This plate takes 500 W from a flat heater below and spreads it to four aluminium blocks on top. Origin at its centre, mm.

Above: the blocks cover 190.2 x 152.2, with 1.5 chamfers at their feet. Their M3 screws come down at x ±4.1 and ±91.1, y ±38.1, and enter 6. A sponge seal, 6 thick, 189 x 151 inside and 204 x 166 outside, must lie flush with the top, and a wall presses on it 96 to 98 from the centre in x and 77 to 79 in y.

Below: heater screws, M3, entering 7, at (±38, ±33), (±85, 0) and (0, ±66); supports, M4, entering 6, at (±70, ±66); M3 for a thermal switch (±12, 0), a sensor (0, -18) and an earth lug (0, 18), which needs bare metal.

Spilt liquid on top must never get through. Working range to 110 °C, 130 °C in a fault. 1,000 a year.

Spreading heat evenly and quickly asks for aluminium; 6061 also takes threads well. The plate is milled on both faces, because blocks and heater need flat contact, and anodised against spills, with the threads and the earth point masked.

No hole goes through. Each thread is 9 mm deep, and that sets the thickness: in a 12 mm plate the deepest drill point still leaves 0.9 mm of metal.

The top is a raised bed of 189 x 151 mm, which carries the whole flat underside of the blocks. Round it a step 6 mm deep and 5.5 mm wide holds the seal flush and backs it up where the wall presses. The full outline is 200 x 162 mm.

Countersinks 0.75 mm deep lead the block screws in, since the user can't see the threads at the bottom of a deep block.

The part in FreeCAD (millimetres):

```python
"""Heating plate. The origin lies in the middle of its underside; the blocks stand on the +z side."""

import FreeCAD as App
import Part
from FreeCAD import Vector
from math import radians, tan

SIDES, FLIP = (-1, 1), App.Rotation(Vector(1, 0, 0), 180)


def slope(angle):
    return tan(radians(angle))


def corners(x, y):
    return [(i * x, j * y) for i in SIDES for j in SIDES]


def at(places, z, turn=App.Rotation()):
    return [App.Placement(Vector(x, y, z), turn) for x, y in places]


BLOCK = (95, 76, 51)
BLOCK_GAP = 0.2
BLOCK_SCREW_X = 43.5
BLOCKS = corners((BLOCK[0] + BLOCK_GAP) / 2, (BLOCK[1] + BLOCK_GAP) / 2)
BLOCK_SCREWS = [(x + side * BLOCK_SCREW_X, y) for x, y in BLOCKS for side in SIDES]
PILLARS = corners(70, 66)
PLATE = (200, 162, 12)
PLATE_TAP = 9
PLATE_MOUTH = 0.75
HEATER_SCREWS = corners(38, 33) + [(side * 85, 0) for side in SIDES] + [(0, side * 66) for side in SIDES]
CUTOUT_SCREWS, SENSOR_AT, BOND_AT = [(-12, 0), (12, 0)], (0, -18), (0, 18)
BED = (189, 151)
SEAL_T = 6


def rounded_box(size, radius, high):
    x, y = size
    box = Part.makeBox(x, y, high, Vector(-x / 2, -y / 2, 0))
    return box.makeFillet(radius, [e for e in box.Edges if e.BoundBox.ZLength > high / 2])


def drilled(d, deep, point=118):
    """What a drill takes out, down from z = 0."""
    tip = d / 2 / slope(point / 2)
    shank = Part.makeCylinder(d / 2, deep, Vector(0, 0, -deep))
    return shank.fuse(Part.makeCone(0, d / 2, tip, Vector(0, 0, -deep - tip)))


PLATE_UNDERSIDE = [*CUTOUT_SCREWS, SENSOR_AT, BOND_AT, *HEATER_SCREWS]

plate = rounded_box(PLATE[:2], 3, PLATE[2] - SEAL_T)
plate = plate.fuse(rounded_box(BED, 1, PLATE[2])).removeSplitter()

for places, d, drill in ((at(BLOCK_SCREWS, PLATE[2]) + at(PLATE_UNDERSIDE, 0, FLIP), 3, 2.5), (at(PILLARS, 0, FLIP), 4, 3.3)):
    tap = Part.makeCylinder(d / 2, PLATE_TAP, Vector(0, 0, -PLATE_TAP))
    hole = tap.fuse(drilled(drill, PLATE_TAP + 1.1)).removeSplitter()
    plate = plate.cut([hole.transformed(place.toMatrix()) for place in places])

# countersinks lead the block screws in
mouth = Part.makeCone(1.5, 1.5 + PLATE_MOUTH, PLATE_MOUTH, Vector(0, 0, -PLATE_MOUTH))
plate = plate.cut([mouth.transformed(place.toMatrix()) for place in at(BLOCK_SCREWS, PLATE[2])])

result = plate.removeSplitter()
Part.show(result)
```
